- A drone's action camera stands on three hollow rubber dampers. This part keeps the camera from tearing off if a damper pulls out, and must not touch the rubber in normal flight.
- Datum: the underside of the deck; heights up, mm. The damper passes through a 9 mm hole there, and its 12 mm flange hangs 1 mm below the deck.
- The damper's bore is 6.8 mm.
- The camera's fork ends inside that bore, at height 12.3, in a spigot with a 3.2 mm hole. An M3 screw comes down through it, and a lock nut goes on from below.
- Flight moves the camera by a few tenths of a millimetre.
- In a crash, a sideways knock on the camera pulls up to 92 N on one damper point.
- Three per craft, 6,000 a year.

The part has to hang from the fork, not from the deck, so I make it a washer with a long stem. The nut pulls the stem's end against the fork's spigot, and washer, screw and fork then move as one.

The washer is 12.5 mm across and 2 mm thick. It is too wide to slip through the 9 mm hole after the damper, and the shear is highest round the 5.6 mm stem, at only 92 / (π × 5.6 × 2) = 2.6 MPa. But it is soft and also bends over the hole's edge, so a pull test must show that it holds. With an overall length of 16 mm it hangs 0.7 mm below the damper's flange. The stem is 5.6 mm thick, so it has 0.6 mm of air all round in the bore.

I mould it in TPU: if it does touch in a rough manoeuvre, it touches softly. The stem and the 3.2 mm hole taper slightly so that the piece leaves the mould.

The model, in CadQuery:

```python
"""Damper washer, stem up. z = 0 is its underside, 3.7 mm below the underside of the deck; the Z_ constants are heights above the craft's lowest face."""

import cadquery as cq

M3_CLEAR = 3.2
PAD_T, BOTTOM_T, FRAME_GAP, TOP_T = 4, 2, 27, 3.5
Z_GUARD = PAD_T + BOTTOM_T
Z_UNDER = Z_GUARD + FRAME_GAP
Z_DECK = Z_UNDER + TOP_T
DAMPER_FLANGE_T = 1
BALL_H = 7.5
DAMPER_SPIGOT = 1.5
FLANGE_SQUEEZE = 0.2
WASHER_D, WASHER_T = 12.5, 2
TETHER_D, TETHER_SLACK = 5.6, 0.7  # the washer's stem hangs free in the damper, and the washer free under it
CARRIER_T = 2
Z_CARRIER = Z_DECK + BALL_H
SOLE_T = DAMPER_FLANGE_T - FLANGE_SQUEEZE
Z_FORK = Z_CARRIER + CARRIER_T + SOLE_T
Z_WASHER = Z_UNDER - DAMPER_FLANGE_T - TETHER_SLACK - WASHER_T

r, stem, top = WASHER_D / 2, TETHER_D / 2, Z_FORK - DAMPER_SPIGOT - Z_WASHER
washer = (
    cq.Workplane("XZ")
    .polyline([
        (M3_CLEAR / 2 + 0.15, 0),
        (r - 0.1, 0),
        (r, WASHER_T),
        (stem, WASHER_T),
        (stem - 0.15, top),
        (M3_CLEAR / 2, top),
    ])
    .close()
    .revolve(360, (0, 0, 0), (0, 1, 0))
    .faces("<Z")
    .edges(cq.selectors.RadiusNthSelector(-1))
    .fillet(0.6)
)

result = washer
```
